Joins an upright axis to the carriage below it. Positions are x across, y along, from the carriage's centre.

- Carriage: face 89 x 105 mm; M5 threads on 76 x 88 and 50 x 28 mm; 4 mm dowels at (0, ±9.5), which also enter the rib above.
- Upright: 45 x 10 mm foot over y -38 to -28, with its rail and drive in front of it, 2 mm above the plate; M5 threads at (±8.5, -33), dowel at (0, -33).
- Rib behind it, 10 mm thick: M5 threads at (0, -19) and (0, 0).
- Chain bracket: M4 screws at (37.5, -19) and (37.5, 14), dowels at (37.5, -29) and (37.5, 24).
- With the column in place, a spanner must reach the nuts at (-29.5, ±30.6), 11.8 mm across, and a key the M3 heads that slide between y 38.5 and 43.5 at x ±13.5.
- The column must come off whole, from above.
- Lean: 13 N m. 300 a year.

The column's squareness rests on this plate, so both faces are milled parallel, in 6061-T6. It is 10 mm thick, 89 mm wide and 102 mm long.

Screws come from both sides. Four from below hold the upright and rib, and their heads sink 5.5 mm deep so that the plate lies flat on the carriage. Four from above hold the plate to the carriage. For these I use the front pair of the small pattern and the rear pair of the large one, because all four stay clear of the upright, the rib and the drive in front, and they span 58 mm along the plate. The column then lifts off whole, and the two dowels bring it back to the same place.

Two 13 mm holes pass the spanner to the nuts, and two slots 6.5 mm wide pass the key to the sliding M3 heads. The bracket's M4 threads go right through.

CAD program (build123d, mm):

```python
"""Adapter plate."""

from build123d import *

CLEAR = {2.5: 2.9, 3: 3.4, 4: 4.5, 5: 5.5}
CBORE = {2.5: 5, 3: 6.5, 4: 7.5, 5: 9.5}
V_BACK = -38                          # the back of the upright's rail, from the carriage's centre
BADGE_L = 27
BADGE_W = 8
CARRIAGE_W = 89
TOOL_HOLES = ((76, 88), (50, 28))
ROLLER_X, ROLLER_Y = 29.5, 31
THROW = 0.4
NUT_WELL_D = 13
LOCK_X = 13.5
LOCK_SLOT = (38.5, 43.5)
PLATE_T, ADAPTER_L, ADAPTER_R, HEAD_WELL = 10, 102, 3, 5.5   # adapter
UPRIGHT_Y, RIB_Y = V_BACK + PLATE_T / 2, V_BACK + PLATE_T
UPRIGHT_SCREW_X = 8.5
RIB_SCREW_Y = (9, 28)
DOWEL_D = 4
ARM_X = (30.5, 115)
HEEL_X = (ARM_X[0] + CARRIAGE_W / 2) / 2
HEEL_DOWEL_Y = (-29, 24)
HEEL_SCREW_Y = (-19, 14)
SIDES = (-1, 1)


def corners(w, h, x=0, y=0):
    """The four points of a w x h pattern."""
    return [(x + i * w / 2, y + j * h / 2) for i, j in ((-1, -1), (1, -1), (1, 1), (-1, 1))]


BRACKET_SCREWS = [(s * UPRIGHT_SCREW_X, UPRIGHT_Y) for s in SIDES] + [(0, RIB_Y + y) for y in RIB_SCREW_Y]
ADAPTER_SCREWS = corners(*TOOL_HOLES[1])[:2] + corners(*TOOL_HOLES[0])[2:]   # all clear of the upright, its rail and its drive, so that the column lifts off whole
CARRIAGE_PINS = [(0, s * (BADGE_L - BADGE_W) / 2) for s in SIDES]            # the carriage's dowels, at the end centres of its recess for a 27 x 8 mm badge
ARM_SCREWS, ARM_DOWELS = ([(HEEL_X, y) for y in ys] for ys in (HEEL_SCREW_Y, HEEL_DOWEL_Y))
DOWELS = [(0, UPRIGHT_Y), *ARM_DOWELS]
SHANK_SEATS = [(-ROLLER_X, s * (ROLLER_Y - THROW)) for s in SIDES]
LOCK_WINDOWS = [(s * LOCK_X, sum(LOCK_SLOT) / 2) for s in SIDES]

with BuildPart() as plate:
    with BuildSketch():
        RectangleRounded(CARRIAGE_W, ADAPTER_L, ADAPTER_R)
    extrude(amount=PLATE_T)
    with Locations(Plane.XY.offset(PLATE_T)), Locations(*ADAPTER_SCREWS):
        CounterBoreHole(CLEAR[5] / 2, CBORE[5] / 2, HEAD_WELL)
    with Locations(*BRACKET_SCREWS), Locations(Rot(180, 0, 0)):
        CounterBoreHole(CLEAR[5] / 2, CBORE[5] / 2, HEAD_WELL)
    with Locations(*DOWELS, *CARRIAGE_PINS):
        Hole(DOWEL_D / 2)
    with Locations(*ARM_SCREWS):
        Hole(4 / 2)
    # With the column in place, the carriage's rollers are set at the nuts, and its belt at the sliding M3 heads, through these; the belt's front end is fixed
    with BuildSketch():
        with Locations(*SHANK_SEATS):
            Circle(NUT_WELL_D / 2)
        with Locations(*LOCK_WINDOWS):
            SlotCenterToCenter(LOCK_SLOT[1] - LOCK_SLOT[0], CBORE[3], rotation=90)
    extrude(amount=PLATE_T, mode=Mode.SUBTRACT)

result = plate.part
```
